A driverless vehicle has an equipment bay under its cabinet. This part carries the navigation computer over the front end of the bay's opening and closes that end.

Datum: the middle of the four support threads, x across, y rearward.
- Support: a flat steel plate with M5 threads at x ±262, y ±71. Its opening spans x ±245 and runs rearward from y −5.
- Computer: 3 kg, 260 × 160 mm, centred on the datum, with 4.5 mm holes at x ±99, y ±89 in ears 3 mm thick. It is screwed on from above.
- Neighbours: a cover's lip ends at y −105, the next plate starts at y +107, and frame feet start at x ±312.
- Floor joints and lorry transport: allow three times the computer's weight.
- It comes off alone, with hand tools, from above.
- Indoors, dry. 120 a year.

The rear half of the computer hangs over the opening, so the plate works as a beam 490 mm long. I use 4.76 mm 5052-H32 aluminium, cut by laser to 540 × 202 mm with 10 mm corners. That leaves 4 mm to the cover's lip and 6 mm to the next plate, and the sides rest 25 mm on the support.

At three times its weight, the computer puts 22 N on each rear screw. The strip over the opening then sees 22 × 146 = 3,200 N mm on a section modulus of 400 mm³, or 8 MPa. At rest it sags about 0.4 mm.

The thickness also gives M4 threads more than six turns, so the computer needs no nuts that would be out of reach below. The two front threads lie over the steel, so no screw may come through there. An M4 × 8 would stand out by 8 − 3 − 4.76 = 0.24 mm, so each of the four gets a 0.8 mm washer under its head; 4.2 mm, or six turns, then hold in the plate. Four 5.5 mm holes take the M5 screws. Bare aluminium is enough in a dry bay, and no bends are needed.

CAD program (CadQuery, mm):

```python
"""Computer plate. One of four plates that lift out singly. The brief's datum lies at x = 0, y = -421 here, and z = 0 is the plate's underside."""

import cadquery as cq

PLATE = 4.76
CLEAR = {5: 5.5}
front, rear, half = -522, -320, 270
width, length = 260, 160  # the computer
EAR = 18

result = (
    cq.Workplane("XY", origin=(0, (front + rear) / 2, 0))
    .rect(2 * half, rear - front)
    .extrude(PLATE)
    .edges("|Z")
    .fillet(10)
    # tray screws
    .faces(">Z")
    .workplane()
    .rarray(2 * (half - 8), rear - front - 2 * 30, 2, 2)
    .hole(CLEAR[5])
    # The holes in a unit's two ears, tapped M4
    .faces(">Z")
    .workplane()
    .rarray(2 * round(0.38 * width), length + EAR, 2, 2)
    .hole(4)
)
```
